The back of an equipment bay in a welded lifting frame. Datum: the frame's centre; x right, y up.

- Welded to an upright wall with its inner face at x = 167 mm, to two cross members from y = ±198 to ±278 that end at x = 245 and have 6 mm corner radii, and to an outer wall whose outside is at x = 374.
- The frame's corners slant from (245, ±278) to (375, ±176), first across the backs of two tubes, then along the outer wall's bent ends.
- Carries a 1.2 kg vacuum pump on four M4 rubber mounts at x = 188 and 248, y = -58 and 71.
- Carries two light filters on M4 fixings at (290, -2), (290, 22), (348, -25) and (348, -1).
- Pump and filters are fitted and changed from the front only.
- Outdoor use, 120 a year. The outer wall has open slots for pipes, which let some rain in. The frame is turned by hand to any of twelve positions, also upside down.

The load is only about 12 N of pump, so 2 mm S235 sheet is enough, laser-cut flat with no bends.

The outline does the locating. The sheet runs from x = 167 right over the backs of the cross members to y = ±278, and its slanted edges lie partly on the corner tubes and partly on the outer wall's bent ends. On the corner tubes that makes a lap, which a plain fillet seam closes. At y = ±278 the sheet ends flush over the cross members' rounded corners, so the seam there fills the groove under its edge. The upright wall stands with its edge on the sheet, flush at x = 167, and takes its fillet inside the bay, which stops 12 mm short of the cross members to leave the drain holes there free. At the outer wall the sheet stands 1 mm proud, as a ledge for the seam, and the two outer corners are rounded to 6 mm.

Eight 4 mm holes take clinch studs, four for the pump's mounts and four for the filters. Studs can be served from the front, where loose screws would need a hand behind the sheet. They go in before welding, while both sides can still be reached by the press.

Rain that gets into the bay runs to its lowest corner, and without a drain would stand there against the seams. With the frame upright, that corner lies between the lower tube and the outer wall's bent end, but the twelve positions bring six of the bay's corners lowest in turn. So each of these has an 8 mm drain hole, at (175, ±194), (296, ±226) and (366, ±172). They sit close into the corners: a hole at (300, -220), 3 mm clear of tube and wall, would keep over 4 mm of water in its corner. These keep less than 2 mm, besides what clings under the tubes' rounded edges. The two corners at x = 245, where the corner tubes step back from the cross members' ends, have no hole: in four of the twelve positions one of them keeps up to 9 mm of water, which runs off once the frame is upright again.

CAD program (FreeCAD, mm):

```python
"""Right floor."""

from math import cos, radians, tan

import FreeCAD as App
import Part
from FreeCAD import Vector

BODY_X, BODY_UP, CORNER_X, CORNER_ANGLE = 375, 278, 245, 38
SIDE_UP = BODY_UP - (BODY_X - CORNER_X) * tan(radians(CORNER_ANGLE))
RECESS_X = 167
FLOOR_T = 2
PUMP_X = 218
PUMP_FEET = [(x, y) for x in (-30, 30) for y in (-58, 71)]
FILTERS, FILTER_FEET = [(306, 10, 180), (332, -13, 0)], [(16, -12), (16, 12)]


def holes(places, d, depth):
    """Holes that go down from each place."""
    return [Part.makeCylinder(d / 2, depth, Vector(*p), Vector(0, 0, -1)) for p in places]


def floor_outline():
    half = [(RECESS_X, BODY_UP), (CORNER_X, BODY_UP), (BODY_X, SIDE_UP)]
    points = [Vector(x, up, 0) for x, up in half] + [Vector(x, -up, 0) for x, up in reversed(half)]
    return Part.Face(Part.makePolygon(points + points[:1]))


PUMP_STUDS = [(PUMP_X + x, y) for x, y in PUMP_FEET]
FILTER_STUDS = [(x + dx * cos(radians(turn)), up + dy) for x, up, turn in FILTERS for dx, dy in FILTER_FEET]
DRAIN_D = 8
DRAINS = [(x, way * up) for x, up in ((175, 194), (296, 226), (366, 172)) for way in (1, -1)]  # one in each corner that comes lowest

floor = floor_outline().extrude(Vector(0, 0, FLOOR_T))
side_corners = [
    e for e in floor.Edges
    if abs(e.CenterOfMass.x - BODY_X) < 0.01 and abs(e.Length - FLOOR_T) < 0.01
]
floor = floor.makeFillet(6, side_corners)
floor = floor.cut(
    holes([(*p, FLOOR_T) for p in PUMP_STUDS + FILTER_STUDS], 4, FLOOR_T)
    + holes([(*p, FLOOR_T) for p in DRAINS], DRAIN_D, FLOOR_T)
)

result = floor
Part.show(result)
```
